On a paver grab, an upright rod slides through a fixed sleeve and is pulled down by a spring. At the rod's upper end sits a collar, which has two jobs: it carries the steel plate that the spring hooks onto, and it stops the rod's fall.

From the rod's top end, in working position:
- The rod is 24 mm thick, with an 8.5 mm cross hole 18 mm down.
- The sleeve's upper end is 87 mm down. It is a ring 34 mm outside and 25 mm inside.
- The rod must stop after falling 50 mm.
- The spring plate is 8 mm thick. It stands upright across the collar's top and must not rest on the rod.
- The spring pulls down with up to 170 N, 62 mm beside the rod.

The collar must come off with spanners so that the rod can be drawn out. 300 a year, for outdoor use.

Standard tube of 33.7 × 4.5 mm suits both neighbours. Its 24.7 mm bore slips over the 24 mm rod, and its end face matches the sleeve's ring, so the stop lands on a full circle of steel. With a 5 mm wall the bore would be 23.7 mm and the rod wouldn't enter. A 4.5 mm wall may itself be rolled 12.5% too thick, which leaves a bore of only 23.6 mm, so the tube is bored out to 24.7 mm.

The length follows from the stroke. The lower face must lie 37 mm below the rod's end to leave 50 mm of fall. The upper face stands 1 mm above the rod, so the spring plate sits on the collar alone. Together that makes 38 mm.

An 8.5 mm hole through the middle takes an M8 bolt across collar and rod. The spring's moment, 170 × 62 = 10.5 N m, is held by the collar's length on the rod, with about 0.28 kN at each end. The tube is S355, sawn, bored, drilled in a jig, welded to the plate and powder-coated.

The model, in FreeCAD:

```python
"""Collar of the horn, the plate that the spring hooks onto. Origin in the middle of the collar's upper face, 1 mm above the rod's end; z points up."""

import FreeCAD as App
import Part
from FreeCAD import Vector

X = Vector(1, 0, 0)
HORN_COLLAR = 33.7
HORN_COLLAR_L = 38


def round_tube(d, bore, z0, z1):
    base = Vector(0, 0, z0)
    tube = Part.makeCylinder(d / 2, z1 - z0, base)
    return tube.cut(Part.makeCylinder(bore / 2, z1 - z0, base))


HORN_COLLAR_WALL = 4.5

collar = round_tube(HORN_COLLAR, HORN_COLLAR - 2 * HORN_COLLAR_WALL, -HORN_COLLAR_L, 0)
hole = Part.makeCylinder(8.5 / 2, HORN_COLLAR + 6, Vector(-HORN_COLLAR / 2 - 3, 0, -HORN_COLLAR_L / 2), X)
collar = collar.cut(hole)

result = collar
Part.show(result)
```
